Each half of a pool robot's brush is a rubber mat wrapped round a core. Design the core. Distances in mm along the axis from the robot's centre plane.

- Inner bearing: a fixed steel pin, 6 across, ends at 20. Its support has a boss 11.4 across, up to 5.0, and a disc of radius 38, up to 1.8.
- Mat: from 4.8 to 139.4, 3 thick. Its free inner radius is 31.7, falling to 30.3 at the outer end; it needs 0.9 of stretch.
- The mat's seam is held by eight holes, 3.3 × 8.3, in rows 8.5 to each side, falling to 8.2 at the outer end; the first are at 21.6, then every 33.7. The owner changes the mat without tools.
- Outer end: a closed cap seats at 139.5 with a spigot of 59.8 and two opposed lugs, 6 wide and 4.7 long, 45° from the seam.
- Torque: 2.1 N m in a jam.
- Water must fill it and air leave it in any position.
- 60,000 a year.

The mat asks for a tapered tube, and a tapered tube also leaves its mould. Its outside radius falls from 32.6 to 31.2 mm, which stretches the mat by 0.9 mm all along. ABS is stiff enough, and it is moulded.

Eight studs, 3 × 8 mm and 5 mm high, pass through the mat. They stand parallel, so one slide forms them all, and they lean toward the seam, so the mat's pull draws it down onto them.

At the inner end a flange of 80 mm stops the mat. A web carries the hub, whose blind bore of 6.2 mm runs on the pin and ends 0.6 mm beyond it. Six holes of 11 mm pierce the web, 0.5 mm from the tube's inner wall, so little air is trapped while the brush lies level. With its outer end up it fails: the closed cap holds some 0.3 litre of air above the web, a lift of 3 N, and no hole in the core can free the air inside the cap's spigot. So the cap's designer is asked for six holes of 6 mm through its end, on a circle of 48 mm, just inside its spigot; the core leaves the room behind them open. Only with them does the air leave in any position; until the cap has them, this need is missed.

The wall thins to 1.3 mm at the outer end, where the cap's spigot backs it. Two notches take the lugs: 2.1 N m / (2 × 0.03 m) = 35 N each in a jam.

The model, in CadQuery:

```python
"""Brush core. Its origin is the mat's side of its flange, 4.7 from the robot's centre plane, with z outward; its hub runs on the centre pin, and its blind bore and that of the other half's core keep the pin in its place."""

import math
import cadquery as cq

WALL = 2.5  # flange and web
DRAFT = 1.0
FINE = 0.6  # draft of ribs, bosses and bores
SIDES = (1, -1)  # of the mat's seam
BRUSH_FLANGE_R = 40
BRUSH_X = 4.7
BRUSH_LONG = 134.8
FINS = 24
CORE_R, CORE_BORE, BRUSH_PIN, BRUSH_PIN_LONG = 32.6, 28.5, 6, 40
CORE_VENTS, CORE_VENT_D = 6, 11
STUDS = 4
STUD = (3, 8, 5)


def lean(length, degrees=FINE):
    return length * math.tan(math.radians(degrees))


def brush_studs(draft):
    """Two rows, one on each side of the mat's seam, which lies along +x. They stand parallel, and so lean toward the seam: the mat's pull draws it down on them."""
    wide, long, high = STUD
    sunk = 0.8
    d = lean(high + sunk, draft)
    root = cq.Sketch().rect(wide, long).vertices().fillet(1)
    tip = cq.Sketch().rect(wide - 2 * d, long - 2 * d).vertices().fillet(1 - d)
    stud = (
        cq.Workplane("YZ")
        .placeSketch(root, tip.moved(cq.Location(cq.Vector(0, 0, high + sunk))))
        .loft(ruled=True)
    )

    def place(side, z):
        r, angle = CORE_R - lean(z), math.radians(360 / FINS)
        x, y = r * math.cos(angle), side * (r + 0.5) * math.sin(angle)
        return stud.translate((x - sunk, y, z))

    return [place(side, (k + 0.5) * BRUSH_LONG / STUDS) for side in SIDES for k in range(STUDS)]


taper, bore, web, floor = lean(BRUSH_LONG), BRUSH_PIN / 2 + 0.1, 13, BRUSH_PIN_LONG / 2 + 0.6 - BRUSH_X

part = (
    cq.Workplane("XZ")
    .polyline([
        (CORE_BORE + 1, -WALL),
        (BRUSH_FLANGE_R, -WALL),
        (BRUSH_FLANGE_R, 0),
        (CORE_R, 0),
        (CORE_R - taper, BRUSH_LONG),
        (CORE_BORE + taper, BRUSH_LONG),
        (CORE_BORE, web + WALL),
        (5.6, web + WALL),
        (5.4, floor + 2),
        (0, floor + 2),
        (0, floor),
        (bore, floor),
        (bore + lean(floor - 1.1), 1.1),
        (bore + 0.6, 0.6),
        (5.6, 0.6),
        (5.8, web),
        (CORE_BORE + 0.7, web),
    ])
    .close()
    .revolve(360, (0, 0, 0), (0, 1, 0))
)

for stud in brush_studs(DRAFT):
    part = part.union(stud)

# close to the tube's inner wall, they let water in and air out while the brush lies level; with the outer end up, the air stays until the cap has the six holes asked of it
vents = (
    cq.Workplane("XY", origin=(0, 0, web - 1))
    .polarArray(CORE_BORE - 0.5 - CORE_VENT_D / 2, 0, 360, CORE_VENTS)
    .circle(CORE_VENT_D / 2)
    .extrude(5)
)
part = part.cut(vents)

# one drafted slot across the open end notches the wall on both sides
low, high = 3.1, 3.1 + lean(6, DRAFT)
notches = (
    cq.Workplane("XZ")
    .polyline([
        (-low, BRUSH_LONG - 5),
        (low, BRUSH_LONG - 5),
        (high, BRUSH_LONG + 1),
        (-high, BRUSH_LONG + 1),
    ])
    .close()
    .extrude(CORE_R + 2, both=True)
    .rotate((0, 0, 0), (0, 0, 1), -45)
)
part = part.cut(notches)

result = part
```
